Two sealed batteries stand side by side in a lifting cart. This part holds them down and carries three electrical units on top. Datum: the midpoint between the batteries; x along their row.

- Battery tops are level, 172 mm deep, and reach x = ±330. Their poles begin 45 mm behind the row's centre line.
- M16 tie rods stand at x = ±365.
- Over door sills the batteries push up with 150 N each, at x = ±165.
- Units with 4 mm feet are fixed by M6 × 8 screws at x = −290 and −200 (fuses), −152 and −72 (contactor), and ±42 (isolator). No screw may touch a battery.
- Fitters must be able to lift it off by hand.
- Quantity: 200 a year.

One flat bar across both batteries does both jobs. It is laser-cut from 6 mm S235, 790 × 50 mm with 8 mm corners.

The thickness comes from the screws as much as from the load. An M6 × 8 screw passes the 4 mm foot and enters the bar by 4 mm, so it ends 2 mm above the battery. A 4 mm bar would leave no gap.

Between the batteries' centres the bar bends with 150 N × 0.2 m = 30 N m. At a 6 mm hole its section modulus is 264 mm³, which gives about 115 MPa, half of yield.

At 50 mm wide it leaves 20 mm to the poles. The rod holes are 17 mm, so the bar drops over both M16 rods. The six M6 holes are tapped and masked before powder coating.

CAD program (CadQuery, mm):

```python
"""Battery bar."""

import cadquery as cq

SIDES = (-1, 1)
SLAB = (790, 220, 40)
TIE_X = 365
CLAMP_BAR_T = 6
CONTACTOR_X = -112
FUSE_X = -245
ISOLATOR_EAR = 42
CONTACTOR_EAR = 40
FUSE_EAR = 45
BAR_SCREWS = [x + s * ear for x, ear in ((CONTACTOR_X, CONTACTOR_EAR), (FUSE_X, FUSE_EAR)) for s in SIDES]

result = (
    cq.Workplane("XY")
    .box(SLAB[0], 50, CLAMP_BAR_T, centered=(True, True, False))
    .edges("|Z")
    .fillet(8)
    .faces(">Z")
    .workplane(origin=(0, 0, 0))
    .pushPoints([(s * TIE_X, 0) for s in SIDES])
    .hole(17)
    .pushPoints([(x, 0) for x in (-ISOLATOR_EAR, ISOLATOR_EAR, *BAR_SCREWS)])
    .hole(6)
)
```
